Both arms of the robot are hollow, and their front ends need a cover. It is the foremost part of a moving arm, so it takes the occasional knock, and every gram there has to be swung round at up to 24 rad/s. It must come off with ordinary tools to reach the belts and leads inside.

Datum is the middle of the arm's top edge, on the end face. The face is 130 mm wide and 80 mm high, with 4 mm corner radii. Four M4 threads, 10 mm deep, lie at x = ±60.8 mm, 4.2 and 75.8 mm below the top. The cover may stand out up to 15 mm. The cells are dry and clean, and the arms are anodised. With two arms to a robot, plan for 800 a year.

A raised front is stiffer against knocks than a flat sheet, and its section can be the same over the whole height. That suits an extrusion in 6063: saw it to 80 mm, then mill the back, corners and holes, and anodise it like the arms.

The section has 2.5 mm ears at the sides, where the screws sit, and slopes up to a flat front 10 mm out. The four 4.5 mm holes go through the ears, so the screws are short and open to a driver.

Solid, the piece would weigh about 220 g. A pocket of 72 × 72 mm, 7.5 mm deep, takes out roughly 105 g and leaves a 2.5 mm front wall. Rims of 4 mm remain at top and bottom, where the cover bears on the arm. The pocket's 7 mm corner radii allow a 14 mm cutter.

CAD program (CadQuery, mm):

```python
"""Nose cover."""

import cadquery as cq

CLEAR = {3: 3.4, 4: 4.5, 5: 5.5, 6: 6.6, 8: 9}

ARM_W, ARM_H, ARM_R = 130, 80, 4
END_SCREW_IN = 4.2
END_SCREWS = [(x, y) for x in (END_SCREW_IN - ARM_W / 2, ARM_W / 2 - END_SCREW_IN) for y in (-END_SCREW_IN, END_SCREW_IN - ARM_H)]
NOSE_EAR, NOSE_RISE, NOSE_ROOT, NOSE_FRONT, NOSE_WALL = 2.5, 10, 55, 37, 2.5
NOSE_HALF = [(ARM_W / 2, 0), (ARM_W / 2, NOSE_EAR), (NOSE_ROOT, NOSE_EAR), (NOSE_FRONT, NOSE_RISE)]
NOSE_SECTION = NOSE_HALF + [(-x, z) for x, z in NOSE_HALF[::-1]]

cover = (
    cq.Workplane("XZ")
    .polyline(NOSE_SECTION)
    .close()
    .extrude(ARM_H)
    .edges("|Z")
    .fillet(ARM_R)
)
cover = cover.edges("|Y").filter(lambda e: abs(abs(e.Center().x) - NOSE_ROOT) < 0.01).fillet(1)
cover = cover.edges("|Y and >Z").fillet(3)

NOSE_POCKET = (
    cq.Workplane("XY", origin=(0, -ARM_H / 2, 0))
    .rect(2 * (NOSE_FRONT - 1), ARM_H - 2 * 4)
    .extrude(NOSE_RISE - NOSE_WALL)
    .edges("|Z")
    .fillet(7)
)
NOSE_HOLES = cq.Workplane("XY").pushPoints(END_SCREWS).circle(CLEAR[4] / 2).extrude(NOSE_EAR)

result = cover.cut(NOSE_POCKET).cut(NOSE_HOLES)
```
